Design the sheet for a servo motor's stator core, 26 mm long when stacked. It sits in an aluminium tube bored 56 H6, which is shrunk on at 180 C and must still grip 70 C above room temperature. Inside turns an eight-pole rotor, 31 mm across, with a 0.5 mm gap; the field alternates at 200 Hz. There are twelve coils, one to a tooth, each of 42 turns of 0.56 mm wire over 0.25 mm paper, and they must be wound without threading a needle through a closed ring. End insulators locate on a 1.2 mm spot at radius 23 on every tooth. An M2 set screw in the tube, in line with a tooth, reaches in to radius 26.9 and fixes the core's angle. Yearly need: 1,040,000 sheets.

At a million sheets a year a progressive die is the natural process, and 0.5 mm M400-50A suits 200 Hz at modest cost.

The outside is 56.08 mm. Heating tube and core by 70 C takes up about 0.045 mm of that 0.08 mm grip, so some remains. The bore is 32 mm. Teeth are 4.4 mm wide and the yoke between the hinges is 2.64 mm, more than half a tooth, because a tooth's flux splits both ways.

To let the winder in, the yoke is sheared from each slot to a 0.6 mm hole at radius 27.2. The 0.54 mm of steel outside it is a hinge. At one slot a notch cuts the rim through, and there the ring opens. The holes leave 2.04 mm of yoke at each hinge and the notch leaves 1.5 mm, less than the 2.2 mm of half a tooth, so the flux crowds there, though only over the 0.6 mm width of the cut. Each slot has about 56 mm² for two coil sides with 21 mm² of copper between them.

A half-shear 1.2 mm across on every tooth locks the sheets together and locates the insulators. A notch 2.1 mm wide and 1.3 mm deep takes the set screw.

CAD program (build123d, mm):

```python
"""Stator lamination. The yoke is sheared from each slot out to a hinge at the rim, and at the first slot to a notch, where the ring opens."""

import math
from build123d import *

REAR_SEAT_D = 56
SLOTS = 12
SHEET = 0.5
STATOR_SHRINK, STATOR_BORE = 0.08, 32  # frames are bored to suit each lot of potted cores as gauged, and go on at 180 C
STATOR_D = REAR_SEAT_D + STATOR_SHRINK
TOOTH_W, SLOT_INNER, SLOT_OUTER, SLOT_OPENING, SLOT_CORNER = 4.4, 17, 25.4, 2, 0.6
HINGE_R, HINGE_HOLE, SHEAR_W = 27.2, 0.6, 0.01
INTERLOCK_D, INTERLOCK_H, INTERLOCK_PRESS, STATOR_INTERLOCK_R = 1.2, 0.25, 0.02, 23
KEY_NOTCH = (2.1, 1.3)


def tan(degrees):
    return math.tan(math.radians(degrees))


def polar(radius, degrees):
    return radius * math.cos(math.radians(degrees)), radius * math.sin(math.radians(degrees))


STATOR_INTERLOCKS = [polar(STATOR_INTERLOCK_R, k * 360 / SLOTS) for k in range(SLOTS)]


def slot_outline(inset=0, half=False):
    """The slot on +x, without its opening; or the half of it above the x axis."""
    side = [(x, x * tan(180 / SLOTS) - (TOOTH_W / 2 + inset) / math.cos(math.pi / SLOTS)) for x in (SLOT_INNER + inset, STATOR_D / 2)]
    with BuildSketch() as slot:
        Polygon(*[(x, inset if half else -y) for x, y in side], *reversed(side), align=None)
        Circle(SLOT_OUTER - inset, mode=Mode.INTERSECT)
        fillet([v for v in slot.vertices() if abs(v.Y) > 0.01], SLOT_CORNER - inset)
    return slot.sketch


def interlocked(outline, places):
    """A lamination with half-shears, whose pegs press into the pits of the next."""
    with BuildPart() as lamination:
        extrude(outline, amount=SHEET)
        with Locations(*places):
            Cylinder((INTERLOCK_D - INTERLOCK_PRESS) / 2, INTERLOCK_H, align=(Align.CENTER, Align.CENTER, Align.MIN), mode=Mode.SUBTRACT)
            with Locations((0, 0, SHEET)):
                Cylinder(INTERLOCK_D / 2, INTERLOCK_H, align=(Align.CENTER, Align.CENTER, Align.MIN))
    return lamination.part


slot = slot_outline()
with BuildSketch() as outline:
    Circle(STATOR_D / 2)
    Circle(STATOR_BORE / 2, mode=Mode.SUBTRACT)
    with PolarLocations(0, SLOTS, 180 / SLOTS):
        add(slot, mode=Mode.SUBTRACT)
        Rectangle(SLOT_INNER + 1, SLOT_OPENING, align=(Align.MIN, Align.CENTER), mode=Mode.SUBTRACT)
        Rectangle(HINGE_R, SHEAR_W, align=(Align.MIN, Align.CENTER), mode=Mode.SUBTRACT)
    with PolarLocations(HINGE_R, SLOTS, 180 / SLOTS):
        Circle(HINGE_HOLE / 2, mode=Mode.SUBTRACT)
    with PolarLocations(HINGE_R + 1, 1, 180 / SLOTS):
        SlotCenterToCenter(2, HINGE_HOLE, mode=Mode.SUBTRACT)
    with Locations((0, -STATOR_D / 2)):
        RectangleRounded(KEY_NOTCH[0], 2 * KEY_NOTCH[1], 0.25, mode=Mode.SUBTRACT)

result = interlocked(outline.sketch, STATOR_INTERLOCKS)
```
